- Lines up a dividing head with the T-slot of a milling table. Two sit under the base, 152 mm apart along the slot; 800 are needed a year.
- Base side: a seat 18 mm wide, 44 mm long and 5 mm deep, with 6.5 mm corner radii. An M6 thread, 15 mm deep, lies in the middle of its floor.
- Table side: an 18 mm slot. The key drops into it each time the head is set up, and nothing may stand proud of the key's lower face.
- Load: with the spindle upright, the cutting torque of 60 Nm tries to turn the head on the table. Ignoring the grip of the table bolts, each key takes 60 / 0.152 = 395 N sideways.
- Chips and coolant collect in the slot.

This is a small guide block that gets knocked into slots for years, so wear matters more than strength. With 4.2 mm of height bearing in the slot and 28 mm of straight side, 395 N gives 395 / (4.2 x 28) = 3.4 MPa. It is milled from C45 and hardened to 45 HRC to keep its width.

The width is 17.98 mm. The 0.02 mm of play lets it enter an 18 mm slot by hand. It has as much play again in its seat, so over the 152 mm between the keys the head can turn by 0.04 / 0.152 = 0.26 mm per metre; for closer work the head is trued with a dial gauge.

The seat's sides are straight for 44 - 2 x 6.5 = 31 mm, so a 30 mm key clears the corners. At 10 mm high, it has half in the base and half in the table. The upright edges are rounded to 1 mm. The lower edges have a 0.8 mm chamfer all round: with 0.01 mm of play a side, sharp ones would catch on the mouth of the slot as the head is set down. At 0.8 mm the chamfer still runs round the 1 mm corners, and it leaves the sides 5 - 0.8 = 4.2 mm of height to bear on.

One M6 screw holds it. The 11 mm counterbore is 6.5 mm deep, so the 6 mm head lies 0.5 mm below the face, with 3.5 mm of steel under it.

CAD program (CadQuery, mm):

```python
"""Table key, drawn upside down: z = 0 is the face on the seat's floor, and +z points down into the table's slot."""

import cadquery as cq

SLIP = 0.02  # play of a located fit

TABLE_KEY = (30, 18, 10)
TABLE_KEY_HOLE = (6.6, 11, 6.5)  # diameter, counterbore diameter and depth

key = (
    cq.Workplane("XY")
    .box(TABLE_KEY[0], TABLE_KEY[1] - SLIP, TABLE_KEY[2], centered=(True, True, False))
    .edges("|Z")
    .fillet(1)
    .faces(">Z")
    .chamfer(0.8)  # leads the key into the slot; less than the corner radius
    .faces(">Z")
    .workplane(origin=(0, 0, TABLE_KEY[2]))
    .cboreHole(*TABLE_KEY_HOLE)
)

result = key
```
